A wheel's suspension arm on an indoor robot needs a soft end to its travel, up and down. Its tail moves along a fixed 10 mm steel stem and would otherwise strike steel.

- The seats are flat: a shoulder 18 across above the tail, and the base plate below it. Each buffer is glued to its seat, so that the upper one can't slide down the stem.
- The tail must stop 4 mm short of each seat.
- The tail's faces have a slot for the stem, 11 wide and 19 long.
- A coil spring, 24 inside, surrounds the upper place.
- Force at the stop: about 75 N, at sills and when the robot is lifted.
- Dry to damp, at room temperature.
- Four per robot, 600 a year; the same piece should serve above and below.

A plain ring cut from 4 mm natural rubber sheet is enough. It needs no mould, and its two flat faces let one piece serve both places.

The bore is 10 mm, so the stem centres it. The slot decides the outside: a ring under 11 mm would drop into it. At 18 mm the ring matches the shoulder, stays 3 mm clear of the spring all round and bears on 3.5 mm of tail at each side of the slot.

That contact is about 75 mm², so 75 N presses with 1 MPa, which natural rubber takes in short knocks. The ring gives a little under load, and the tail then stops slightly late.

CAD program (build123d, mm):

```python
"""Buffer."""

from build123d import *

ADD = Mode.ADD
CUT = Mode.SUBTRACT
BUFFER_D = 18
BUFFER_T = 4
STEM_D = 10


def rods(d, spots, z0, z1, mode=ADD):
    add([Solid.make_cylinder(d / 2, z1 - z0, Plane((x, y, z0))) for x, y in spots], mode=mode)


def holes(d, spots, z0=-1, z1=40):
    rods(d, spots, z0, z1, CUT)


outside = BUFFER_D
bore = STEM_D
z0 = 0
z1 = BUFFER_T

with BuildPart() as part:
    rods(outside, [(0, 0)], z0, z1)
    holes(bore, [(0, 0)], z0, z1)

result = part.part
```
